Two brass restrictor sleeves sit side by side in a plastic base. They must not turn when their needles are adjusted with a screwdriver, and air pushes each outward with up to 40 N. One piece should secure both.

Datum: midway between the sleeves' axes, which are parallel and 24 mm apart. Each sleeve is 11.8 mm round, with two upright flats 9 mm apart that run 2.6 mm along its length.

The base has a slot across both sleeves at the flats, 2.9 mm wide and open at the underside, 12.25 mm below the axes. It reaches 5.9 mm above them, and 22 mm to one side and 21.3 to the other. The piece goes in from below by hand, without tools or screws, and must stay in while the base is handled upright. Quantity: 3,000 a year.

A flat fork with two openings does both jobs: its prongs stop the flats from turning, and its thickness fills the notch so the sleeves can't move out. I mould it in polycarbonate, which is tough enough to snap.

The plate is 40 mm wide, 17.9 high and 2.4 thick, in a notch of 2.6. Each opening is 9.2 mm wide for the 9 mm flats.

To keep it from dropping out, each outer prong has a barb that reaches 0.6 mm into the opening and hooks over the round of the sleeve. The prong is 3.4 mm wide and bends over about 10.7 mm. Spreading it by 0.5 mm strains it by 1.5 x 3.4 x 0.5 / 10.7², about 2.2%, which polycarbonate bears for a single fitting. The slot leaves more than 1 mm beside each outer prong for that.

The part in FreeCAD (millimetres):

```python
"""Locking plate. Two forks that hold the sleeves by their flats; a barb on each outer prong snaps over its sleeve.

The sleeves' axes run along X, and Z points up from the base's underside. The datum midway between the axes is at Y = -17, Z = 12.25; the plate's inner face is at X = 77.5.
"""

import FreeCAD as App
import Part
from FreeCAD import Vector

BASE_H = 24.5
PORT_Z = BASE_H / 2
RESTRICTOR_Y = (-29, -5)
SLEEVE_D = 12
SLEEVE_FLATS = 9
LOCK_X, LOCK_T, LOCK_H, LOCK_W, LOCK_BARB = 77.5, 2.4, 18, 40, 0.5

LOCK_Y = sum(RESTRICTOR_Y) / 2


def rounded_block(y, z, width, height):
    """Block as thick as the plate, centred on y and standing on z, with its edges along X rounded."""
    block = Part.makeBox(LOCK_T, width, height, Vector(LOCK_X, y - width / 2, z))
    edges = [e for e in block.Edges if e.BoundBox.XLength > LOCK_T / 2]
    return block.makeFillet(1, edges)


plate = rounded_block(LOCK_Y, 0.1, LOCK_W, LOCK_H - 0.1)

for y, side in zip(RESTRICTOR_Y, (-1, 1)):
    slot_z = PORT_Z - SLEEVE_D / 2 - 0.1
    slot = rounded_block(y, slot_z, SLEEVE_FLATS + 0.2, BASE_H - slot_z)
    root, tip = y + side * (SLEEVE_FLATS / 2 + 0.1), y + side * (SLEEVE_FLATS / 2 - LOCK_BARB)
    profile = [(root, LOCK_H), (tip, LOCK_H - 1), (tip, LOCK_H - 1.4), (root, LOCK_H - 1.4), (root, LOCK_H)]
    wire = Part.makePolygon([Vector(LOCK_X, py, pz) for py, pz in profile])
    barb = Part.Face(wire).extrude(Vector(LOCK_T, 0, 0))
    plate = plate.cut(slot).fuse(barb)

result = plate.removeSplitter()
Part.show(result)
```
